Inside a robot's wrist, a bundle of flexing cables passes over the end of a hot servo motor. Please design something that keeps the two apart. The datum is the centre of a 13 mm cable clamp on a flat machined face. Two M6 threads, 19.5 mm to either side of that centre, hold the clamp, which may sit a little higher. The face runs back 59 mm from there and then opens into the motor's chamber, which is 160 mm wide. The motor's cover is 130 mm square, centred 145 mm behind the datum and 38 mm below the face. The cables rise behind the motor, about 25 mm clear of its cover, leave the chamber about 210 mm behind the datum and run forward to the clamp, rubbing a little as the wrist moves. A cover closes the space above. There's some oil mist. We need 1,500 a year.

A single sheet under the clamp does the job with no screws of its own. I use 1.5 mm stainless steel, which stands the heat and needs no paint that cables could rub off.

The sheet is 185 x 110 mm and fits the 160 mm opening with room at both sides. It starts 20 mm ahead of the clamp and lies on the machined face for 79 mm. From there it reaches 106 mm over the chamber as a free tongue. Two 6.6 mm holes take the clamp's screws.

The cables come up over the rear edge, so a 16 mm lip is bent down there by 45°, towards the motor. They meet a rounded bend of 4.5 mm outside radius and not a cut edge. The lip drops about 12 mm, well short of the motor's cover. It ends 180 mm behind the clamp's centre, so the last 30 mm of the motor's cover stay bare: there the cables have only their 25 mm of air, and nothing stops them if they sag. The lip must therefore become 50 mm long and be bent by only 30°. It then drops about 25 mm and ends 210 mm behind the clamp's centre, level with the cover's rear edge and about 10 mm from cover and cables alike. Its end must be folded under, a second bend, so that the cables meet no cut edge there either. The blank is laser cut, bent once and tumbled to take off the burrs.

The model, in CadQuery:

```python
"""Heat shield."""

import math
import cadquery as cq

CLEARANCE = {3: 3.4, 4: 4.5, 5: 5.5, 6: 6.6, 8: 9, 10: 11, 12: 13.5, 16: 17.5}
SHIELD = (185, 110)
SHIELD_T = 1.5
SHIELD_LIP = 16
SHIELD_ANGLE = 45
WRIST_BUNDLE = 13
WRIST_SCREW = 6


def saddle_spots(bore, screw):
    return [(0, side * (bore / 2 + 7 + screw)) for side in (1, -1)]


SHIELD_FRONT, SHIELD_BEND = 20, 3

length, width = SHIELD
edge = SHIELD_FRONT - length


def bend_point(radius, angle, along=0):
    """A point (x, z) on the bend, or further along its tangent."""
    a = math.radians(angle)
    return (
        edge - radius * math.sin(a) - along * math.cos(a),
        -SHIELD_BEND + radius * math.cos(a) - along * math.sin(a),
    )


inner, outer = SHIELD_BEND, SHIELD_BEND + SHIELD_T
shield = (
    cq.Workplane("XZ")
    .moveTo(SHIELD_FRONT, 0)
    .lineTo(edge, 0)
    .threePointArc(bend_point(inner, SHIELD_ANGLE / 2), bend_point(inner, SHIELD_ANGLE))
    .lineTo(*bend_point(inner, SHIELD_ANGLE, SHIELD_LIP))
    .lineTo(*bend_point(outer, SHIELD_ANGLE, SHIELD_LIP))
    .lineTo(*bend_point(outer, SHIELD_ANGLE))
    .threePointArc(bend_point(outer, SHIELD_ANGLE / 2), (edge, SHIELD_T))
    .lineTo(SHIELD_FRONT, SHIELD_T)
    .close()
    .extrude(width / 2, both=True)
)
holes = (
    cq.Workplane("XY")
    .pushPoints(saddle_spots(WRIST_BUNDLE, WRIST_SCREW))
    .circle(CLEARANCE[WRIST_SCREW] / 2)
    .extrude(SHIELD_T)
)

result = shield.cut(holes)
```
